Everything in the robot's mist unit stands on this piece. Datum: mast axis, y rearward. It closes a case 244 × 250 mm inside, corners 35. Four M4-threaded spacers carry it from below at (±104, ±55). On top stand M4-threaded pillars: at (±104, ±100), each bringing 35 N from the full tank, and at (±78, −32) and (±78, 84), lightly loaded. A 60 mm fan with a 56 mm bore, centred on (0, −91.5), has M3 screws on a 50 mm square and draws air from below, where fingers might reach. Its duct takes M3 at (±81.5, −108) and (±81.5, −70), a converter M3 at (−20, 84) and (64, 84). An overflow above (−53, 42) must fall through to a tray; leads rise near (−51, 97). Disinfectant drips. 120 a year.

The tank's pillars stand 45 mm away from the spacers under the floor, so it works in bending: 35 N × 45 mm = 1.6 N m. Over a strip some 50 mm wide, 6 mm of ABS sees about 5 MPa, which it can hold for years.

The same 6 mm gives M3 screws two diameters of thread, so fan, duct and converter are screwed straight into tapped holes, with no nuts to rust. ABS also cements to an ABS case; the outline leaves 0.15 mm all round for that.

It is routed from sheet in one go, since a laser would melt the edges of ABS and drive poisonous fumes out of it. That includes the fan's guard: four 3 mm bars across the 56 mm opening, with no gap over 10 mm. A 20 mm hole lets the overflow fall to the tray, and two 8 mm holes drain what drips elsewhere. The window for the leads is 30 × 42 mm.

The model, in FreeCAD:

```python
"""Case floor."""

import FreeCAD as App
import Part
from FreeCAD import Vector

CLEAR = {4: 4.5}


def four(x, y):
    return [(x, y), (-x, y), (-x, -y), (x, -y)]


def pair(x, y):
    return [(x, y), (-x, y)]


CASE = (250, 256)
CASE_R = 38
CASE_T = 3
FLOOR_T = 6
CASE_FEET, CASE_PILLARS = four(104, 55), four(104, 100)
CHAMBER_V = 26
CHAMBER_PILLARS = [(x, CHAMBER_V + y) for x, y in four(78, 58)]
DRAIN_AT = (-53, 42)
DRAIN_HOLE = 20
BOOST_AT = (22, 84)
BOOST_HOLES = pair(42, 0)
FAN = 60
FAN_BORE = 56
FAN_V = -91.5
FAN_HOLES = four(25, 25)
GUARD_BARS, GUARD_BAR, GUARD_PITCH = 4, 3, 11.5  # they keep fingers out of the fan
DUCT_SCREWS = pair(81.5, -108) + pair(81.5, -70)
LEAD_WINDOW, LEAD_WINDOW_AT, WEEP_D, WEEPS = (30, 42), (-51, 97), 8, pair(60, -45)  # in the floor, over the tray


def around(centres, offsets):
    return [(x + u, y + v) for x, y in centres for u, v in offsets]


def rounded_rectangle(width, height, radius, at=(0, 0)):
    x, y = at
    a, b = width / 2, height / 2
    u, v = a - radius, b - radius
    up = Vector(0, 0, 1)
    return Part.Face(Part.Wire([
        Part.makeLine(Vector(x - u, y - b, 0), Vector(x + u, y - b, 0)),
        Part.makeCircle(radius, Vector(x + u, y - v, 0), up, 270, 360),
        Part.makeLine(Vector(x + a, y - v, 0), Vector(x + a, y + v, 0)),
        Part.makeCircle(radius, Vector(x + u, y + v, 0), up, 0, 90),
        Part.makeLine(Vector(x + u, y + b, 0), Vector(x - u, y + b, 0)),
        Part.makeCircle(radius, Vector(x - u, y + v, 0), up, 90, 180),
        Part.makeLine(Vector(x - a, y + v, 0), Vector(x - a, y - v, 0)),
        Part.makeCircle(radius, Vector(x - u, y - v, 0), up, 180, 270),
    ]))


def case_plan(grow=0.0):
    """The outline of the atomizer and the tank's foot."""
    return rounded_rectangle(CASE[0] + 2 * grow, CASE[1] + 2 * grow, CASE_R + grow)


BOOST_SCREWS, FAN_SCREWS = around([BOOST_AT], BOOST_HOLES), around([(0, FAN_V)], FAN_HOLES)
FLOOR_TAPS = BOOST_SCREWS + FAN_SCREWS + DUCT_SCREWS  # M3

up = Vector(0, 0, FLOOR_T)
floor = case_plan(-CASE_T - 0.15).extrude(up)

openings = []
for d, places in ((CLEAR[4], CASE_FEET + CASE_PILLARS + CHAMBER_PILLARS), (3, FLOOR_TAPS), (DRAIN_HOLE, [DRAIN_AT]), (WEEP_D, WEEPS)):
    for x, y in places:
        openings.append(Part.makeCylinder(d / 2, FLOOR_T, Vector(x, y, 0)))

bars = []
for i in range(GUARD_BARS):
    x = (i - (GUARD_BARS - 1) / 2) * GUARD_PITCH
    bars.append(Part.makeBox(GUARD_BAR, FAN, FLOOR_T, Vector(x - GUARD_BAR / 2, FAN_V - FAN / 2, 0)))
bore = Part.makeCylinder(FAN_BORE / 2, FLOOR_T, Vector(0, FAN_V, 0))
openings += bore.cut(bars).Solids

openings.append(rounded_rectangle(*LEAD_WINDOW, 5, LEAD_WINDOW_AT).extrude(up))

result = floor.cut(openings).removeSplitter()
Part.show(result)
```
